At the rear of each rubber track on our firefighting robot, a sprung wheel turns the band round and keeps it tight. This is that wheel; we build 120 a year.

All distances are from its mid-plane. The track's guide horns stand in two rows, starting 14 mm out and ending 31 mm out, and reach 26 mm in from the track's inner face. The wheel has to run between the rows. It turns on two sealed bearings, 15 x 32 x 9, whose inner faces are 8 mm out against a 20 mm axle collar. Outside each comes a 0.5 mm gap and a lip seal 20 x 32 x 5. The fork's prongs begin 25 mm out, and its web leaves a radius of 56 mm free.

The spring pushes with 2.3 kN at rest and 3.8 kN at full recoil, and the track also pulls the wheel down with a little over half as much. The wheel runs in mud, grit and water.

A single disc fits between the horn rows. I make it 22 mm wide, which leaves 3 mm to the horns on each side, and chamfer its edges by 2 mm so that a wandering horn slides off. At 100 mm across it has 6 mm to the fork's web.

The bearings need more width than the disc has, so a hub sticks out on both sides, under the horns. Their tips come within 24 mm of the axis, and a 44 mm hub clears them by 2 mm. It is 46 mm long, 2 mm short of each prong.

Each side has a 31.99 mm seat, 15 mm deep, which presses the bearing and holds the seal outside it. Between the seats, a 16 mm wide land with a 28 mm bore stops both outer rings and clears the axle's collar. Everything is round, so I turn it from C45 billet and paint it.

The model, in FreeCAD:

```python
"""Idler."""

import FreeCAD as App
import Part
from FreeCAD import Vector

TIGHT = 0.01
WHEEL_R = 50
IDLER_SEAT = 8
IDLER_SEAL = (20, 32, 5)
SEAL_GAP = 0.5  # from a lip seal to its bearing, and to the mouth of its bore


def outline(points):
    """A face through (u, v) corners. A negative third number chamfers the corner."""
    corners = []
    for before, corner, after in zip([points[-1], *points], points, [*points[1:], points[0]]):
        p = Vector(corner[0], 0, corner[1])
        if len(corner) > 2:
            back = -corner[2]
            a = (Vector(before[0], 0, before[1]) - p).normalize()
            b = (Vector(after[0], 0, after[1]) - p).normalize()
            corners += [p + a * back, p + b * back]
        else:
            corners.append(p)
    return Part.Face(Part.makePolygon(corners + [corners[0]]))


def both_v(points):
    """The corners, and their mirror image across v = 0."""
    return points + [(p[0], -p[1], *p[2:]) for p in reversed(points) if p[1]]


def turn(points):
    """Revolves a (radius, height) outline about the Z axis."""
    return outline(points).revolve(Vector(0, 0, 0), Vector(0, 0, 1), 360)


IDLER_FACE = IDLER_SEAT + 9
IDLER_HUB = IDLER_FACE + IDLER_SEAL[2] + 2 * SEAL_GAP


def make_idler():
    seat = 16 - TIGHT / 2
    return turn(both_v([
        (14, IDLER_SEAT),
        (seat, IDLER_SEAT),
        (seat, IDLER_HUB, -0.5),
        (22, IDLER_HUB, -0.5),
        (22, 11),
        (WHEEL_R, 11, -2),
    ]))


result = make_idler()
Part.show(result)
```
